- Job: in the welded base of a height-adjustable care bed, this member takes the thrust of the lifting actuator and passes it to two lengthwise rails.
- It stands square between two vertical steel faces 196.5 mm apart, level with the rails, which are 40 mm high. One face is the side of a rail. The other, near the fork, is a 6 mm plate welded to its rail, and ends 4 mm below the rail's top.
- The actuator's fork, two plates 31 mm apart between centres, is welded to its side. The fork's middle lies 36.5 mm from one of the faces.
- Load: up to 10 kN, nearly horizontal and square to the member, on a line through its axis within about 2 mm.
- The frame is welded, then powder coated and baked. Indoor use, wiped with disinfectant.
- 300 a year.

The thrust bends this member sideways over a short span and hardly twists it, so a plain rectangular tube will do. I take 25 x 40 x 2 in S355, with the 40 side upright to match the rails and give the fork its full height to weld to.

The load sits close to one end. Taken as simply supported, the moment is 9.8 kN x 36.5 x 160 / 196.5 = 290 N m. Across the 25 mm width the section modulus is about 1,830 mm³, which gives 160 MPa. With the small vertical part of the thrust, that is about half the yield stress.

The tube is sawn square to 196.5 mm, the distance between the faces. Both ends are closed by welding, so a 4 mm hole in the lower wall lets the air out during welding and baking. It faces the floor, where wiping water doesn't collect.

At the plate, the butted tube is still open by a slit 2 mm high above the plate's top edge. The weld there must fill the step between tube and rail, 6 mm wide and 4 mm deep, over the tube's full width, or wiping water runs in.

The model, in CadQuery:

```python
"""Base cross tube, drawn along x about its middle, with z up. The fork sits toward -x."""

import cadquery as cq

BASE_TUBE = (25, 40, 2)
LINK_T = 6
VENT = 4  # lets the air out of a tube that is welded shut
SPINE_LOW_Y, SIDE_LOW_Y = 115, 342.5

length = SIDE_LOW_Y - SPINE_LOW_Y - BASE_TUBE[0] - LINK_T

width, height, wall = BASE_TUBE
bore = (
    cq.Workplane("XY")
    .box(length, width - 2 * wall, height - 2 * wall)
    .edges("|X")
    .fillet(wall)
)
vent = (
    cq.Workplane("XY", origin=(length / 5, 0, -height / 2))
    .circle(VENT / 2)
    .extrude(wall)
)

result = (
    cq.Workplane("XY")
    .box(length, width, height)
    .edges("|X")
    .fillet(2 * wall)
    .cut(bore)
    .cut(vent)
)
```
